- A sheet of the core that carries a servo motor's magnets and passes their torque to the shaft. The core is 67 mm long.
- Datum: shaft axis.
- Shaft: 50 mm, with a key 8 wide that stands 3 mm out of it. Sheets are slid on by hand and bonded.
- Magnets: ten, each 27 wide and 5 thick with a flat back, its edges rounded to 0.6, tops at radius 50.5. They are bonded on and wound over with a band of 101 mm bore.
- The field in the core is nearly steady.
- Torque 43 N m at most; 2000 rpm. Low inertia is wanted.
- 100,500 sheets a year.

Since the core's field hardly changes, plain DC01 in 1 mm sheets will do; thin electrical steel would bring little. The number of sheets pays for a progressive die.

Ten flats, 45.5 mm from the axis, put the magnets' tops at 50.5. Ribs 1.5 mm high between them leave pockets of 27.2 mm, which place each magnet while its adhesive cures and stay under the band.

The bore is 50.1 mm and the keyway 8.1 mm wide, so sheets slide on freely; the bond takes up that play.

Ten 10 mm holes at radius 36 take 0.4 kg out of the core. They lie between the poles. From a magnet's edge inward past the hole, 12.5 mm of steel remains across the flux, or 9.0 mm at the keyway; the ribs stand outside the flux's way and don't count. Each side carries the flux of half a magnet, 13.5 mm wide, so at the keyway the steel's flux density is about 1.5 times the magnet's. With some 0.9 T in the magnet that is 1.35 T, which DC01 still carries well.

CAD program (CadQuery, mm):

```python
"""Rotor lamination."""

from math import cos, radians, sin
import cadquery as cq

CORE_SEAT_D = 50
KEY_W = 8
KEY_ROOM = 3.3
POLES, ROTOR_SHEET, CORE_FLAT, CORE_RIB = 10, 1, 45.5, 1.5
MAGNET_W = 27
VENT_D, VENT_R, CORE_PLAY = 10, 36, 0.1


def turn(point, angle):
    """A point of the plane, turned about the origin."""
    c, s = cos(radians(angle)), sin(radians(angle))
    return (point[0] * c - point[1] * s, point[0] * s + point[1] * c)


POLE_ANGLES = [360 / POLES * k for k in range(POLES)]


def core_outline():
    w = MAGNET_W / 2 + 0.1
    return [turn(p, a) for a in POLE_ANGLES for p in ((CORE_FLAT + CORE_RIB, -w), (CORE_FLAT, -w), (CORE_FLAT, w), (CORE_FLAT + CORE_RIB, w))]


def core_keyway():
    y0, y1 = CORE_SEAT_D / 2 - 3, CORE_SEAT_D / 2 + KEY_ROOM + 0.2
    return (
        cq.Workplane("XY")
        .center(0, (y0 + y1) / 2)
        .rect(KEY_W + CORE_PLAY, y1 - y0)
        .extrude(ROTOR_SHEET)
        .edges("|Z")
        .fillet(0.5)
    )


result = (
    cq.Workplane("XY")
    .polyline(core_outline())
    .close()
    .extrude(ROTOR_SHEET)
    .edges("|Z")
    .fillet(0.5)
    .faces(">Z")
    .workplane(origin=(0, 0, 0))
    .hole(CORE_SEAT_D + CORE_PLAY)
    .polarArray(VENT_R, 180 / POLES, 360, POLES)
    .hole(VENT_D)
    .cut(core_keyway())
)
```
